Current leaves an 8 A miniature circuit breaker through this conductor, which links the short-circuit coil to the wire clamped at the lower end. Its datum is the centre of the M5 screw's tip, which presses on its front with 3.5 kN while a cage, 8.3 mm wide inside and reaching 4 mm above and below, draws the wire against its rear; the coil's 1.3 mm wire end stands upright with its rear side 7 mm in front, 11.4 to 14.4 mm above and 2.1 mm to one side. It passes a 7.6 mm wide slot in a case wall 4.2 to 5.4 mm above, and must clear the arc splitters, which begin 4.5 mm in front and 13.8 mm above, and the fixed contact, which ends 18.8 mm above in line with the coil's wire end; 200,000 a year, at -25 to 55 °C.

The clamp and the coil's wire end both need an upright face, but these faces lie 7 mm apart in depth. A strip with two right-angle bends joins them. It is copper, 1.21 x 7.4 mm, so 8 A flows through 9 mm² at 0.9 A/mm².

The lower leg reaches 4 mm below the screw's axis and so backs the wire along the cage's full height. It also keeps the turning screw off the strands.

Above the pocket's wall the strip steps forward, under the splitters, and rises again in front of them. This upper leg has 5.2 mm of flat height, which takes the 3 mm of straight coil wire for a resistance braze. It ends 3 mm below the fixed contact; if the two touched, the current would bypass the coil and the short-circuit trip would be dead.

A progressive die notches, bends and parts the strip. Both bends have a 1.2 mm inside radius, about one thickness. The clamped leg is tinned, the brazed one left bare.

CAD program (OpenSCAD, mm):

```openscad
// Lower terminal. X points to the rear, Y up, Z across.
// The centre of the screw's tip lies at [-21.905, -34.8, 0].

$fn = 96;

THICK = 1.21;
STRIP_W = 7.4;
TONGUE = -21.3;
CHUTE_FRONT = -28.3;
LOWER_TERMINAL = [[TONGUE, -38.8], [TONGUE, -26], [CHUTE_FRONT, -26], [CHUTE_FRONT, -19]];
INSIDE = 1.2;  // inner radius of the bends

function heading(a, b) = atan2(b.y - a.y, b.x - a.x);
function left(angle) = [-sin(angle), cos(angle)];

// The rounded corner b between a and c, moved to the left by shift.
function bend(a, b, c, radius, shift) =
    let (
        u = (b - a) / norm(b - a),
        v = (c - b) / norm(c - b),
        start = heading(a, b),
        turn = atan2(cross(u, v), u * v),
        r = sign(turn) * radius,
        centre = b - u * radius * tan(abs(turn) / 2) + r * left(start),
        steps = ceil($fn * abs(turn) / 360)
    )
    [for (i = [0:steps]) centre - (r - shift) * left(start + turn * i / steps)];

// One side of the strip, from its first end to its last.
function side(points, radius, shift) =
    let (n = len(points) - 1)
    concat(
        [points[0] + shift * left(heading(points[0], points[1]))],
        [for (i = [1:n - 1]) each bend(points[i - 1], points[i], points[i + 1], radius, shift)],
        [points[n] + shift * left(heading(points[n - 1], points[n]))]
    );

function reversed(list) = [for (i = [len(list) - 1:-1:0]) list[i]];

// A bent strip seen on its edge; radius is that of its middle line.
module strip_edge(points, thickness, radius) {
    polygon(concat(
        side(points, radius, -thickness / 2),
        reversed(side(points, radius, thickness / 2))
    ));
}

module strip(points, thickness, width, inside) {
    linear_extrude(height = width, center = true)
        strip_edge(points, thickness, inside + thickness / 2);
}

strip(LOWER_TERMINAL, THICK, STRIP_W, INSIDE);
```
